- Drives the hollow reducer of a robot's base axis from a motor that stands beside it. 200 a year.
- Datum: the reducer's input face, z = 0, z up; all on one axis unless stated.
- Reducer input: recess 65 across and 4 deep, bore 57, six M5 threads on a 98 circle.
- Support bearing 65 x 85 x 10, from z = 18 to 28. It is pressed on before the gear is screwed down.
- Motor pinion: module 2, 24 teeth, 20°, face from z = 0 to 15, axis 96 mm away.
- A fixed cable tube, 55 outside, runs through the middle.
- Housing: 182 bore up to z = 18.
- Peak torque 49 N m at the gear, up to 950 rpm, in grease. Play in the mesh about 0.06 mm.

With 96 mm between axes and module 2, the two gears share 96 teeth, so this one has 72: a 3:1 step, 148 mm over the tips. At peak the teeth carry 49 / 0.072 = 680 N. Over a 14 mm face, with a form factor near 0.4, that is about 60 MPa, light for 42CrMo4. The blank is turned and the teeth are hobbed, each thinned by 0.03 mm for the play.

A 57 mm bore clears the fixed tube by 1 mm all round. Below, a 3 mm spigot centres the gear in the reducer. Above, a 65 mm journal with a light press fit takes the bearing, against a 69 mm shoulder that touches only its inner ring.

Since the bearing goes on first, the screws must lie outside its 85 mm. Their 10 mm counterbores on the 98 circle start at 88, and sink the heads 6 mm into the web.

The part in CadQuery (millimetres):

```python
"""Centre gear. The reducer's input face, z = 0 in the brief, lies at z = 128 here."""

import math
import cadquery as cq


def polar(radius, angle):
    return radius * math.cos(math.radians(angle)), radius * math.sin(math.radians(angle))


CLEARANCE = {3: 3.4, 4: 4.5, 5: 5.5, 6: 6.6, 8: 9, 10: 11, 12: 13.5, 16: 18}
COUNTERBORE = {3: 6, 4: 8, 5: 10, 6: 11, 8: 15, 10: 18}
LEAD_IN = 0.5  # chamfer of every seat and spigot
SLIP = 0.04  # off a spigot's diameter
RING_FIT = 0.006  # on a bearing's shaft (k5); its outer ring slides in, and is set with retaining compound where it comes to lie
TOOTH_PLAY = 0.03  # off each gear's tooth: 0.06 in the J1 mesh is 0.04 at full reach

BEARING_6813 = (65, 85, 10)
J1_ROOF = 146
J1_BEARING_TOP = 156
J1_MODULE = 2
J1_GEAR_TEETH = 72
J1_GEAR_FROM = 128
J1_GEAR_TO = 142
J1_INPUT_BORE = 57
J1_GEAR_SCREW = 5
J1_GEAR_SCREW_CIRCLE = 98  # outside the bearing, which is pressed on first
PILOT_H = 3


def spur_gear(module, teeth, start, end):
    """Involute teeth of 20 degrees, one of them on +x."""
    pitch = module * teeth / 2
    base, root, tip = pitch * math.cos(math.radians(20)), pitch - 1.25 * module, pitch + module
    involute = lambda r: math.degrees(math.tan(math.acos(base / r)) - math.acos(base / r))
    half = lambda r: 90 / teeth - math.degrees(TOOTH_PLAY / (2 * pitch)) + involute(pitch) - involute(r)
    outline = cq.Workplane("XY", origin=(0, 0, start)).moveTo(*polar(root, -half(root)))
    for k in range(teeth):
        middle = 360 * k / teeth
        if k > 0:
            outline = outline.lineTo(*polar(root, middle - half(root)))
        outline = (
            outline.threePointArc(polar(pitch, middle - half(pitch)), polar(tip, middle - half(tip)))
            .lineTo(*polar(tip, middle + half(tip)))
            .threePointArc(polar(pitch, middle + half(pitch)), polar(root, middle + half(root)))
        )
    return outline.close().extrude(end - start)


def turned(profile):
    """Revolves (radius, level) points about the z axis."""
    return cq.Workplane("XZ").polyline(profile).close().revolve(360, (0, 0), (0, 1))


def bore_profile(d, start, end):
    """A bore with a lead-in at both ends."""
    return [
        (0, start), (d / 2 + LEAD_IN, start), (d / 2, start + LEAD_IN),
        (d / 2, end - LEAD_IN), (d / 2 + LEAD_IN, end), (0, end),
    ]


def hub_profile():
    """The hub runs in the turret's bearing, and its spigot sits in the reducer's input."""
    hub, spigot = (BEARING_6813[0] + RING_FIT) / 2, (J1_INPUT_BORE + 8 - SLIP) / 2
    bottom = J1_GEAR_FROM - PILOT_H
    return [
        (0, J1_BEARING_TOP), (hub - LEAD_IN, J1_BEARING_TOP), (hub, J1_BEARING_TOP - LEAD_IN),
        (hub, J1_ROOF), (hub + 2, J1_ROOF), (hub + 2, J1_GEAR_TO), (spigot, J1_GEAR_TO),
        (spigot, bottom + LEAD_IN), (spigot - LEAD_IN, bottom), (0, bottom),
    ]


result = (
    spur_gear(J1_MODULE, J1_GEAR_TEETH, J1_GEAR_FROM, J1_GEAR_TO)
    .union(turned(hub_profile()))
    .cut(turned(bore_profile(J1_INPUT_BORE, J1_GEAR_FROM - PILOT_H, J1_BEARING_TOP)))
    .copyWorkplane(cq.Workplane("XY", origin=(0, 0, J1_GEAR_TO)))
    .polarArray(J1_GEAR_SCREW_CIRCLE / 2, 0, 360, 6)
    .cboreHole(CLEARANCE[J1_GEAR_SCREW], COUNTERBORE[J1_GEAR_SCREW], 6)
)
```
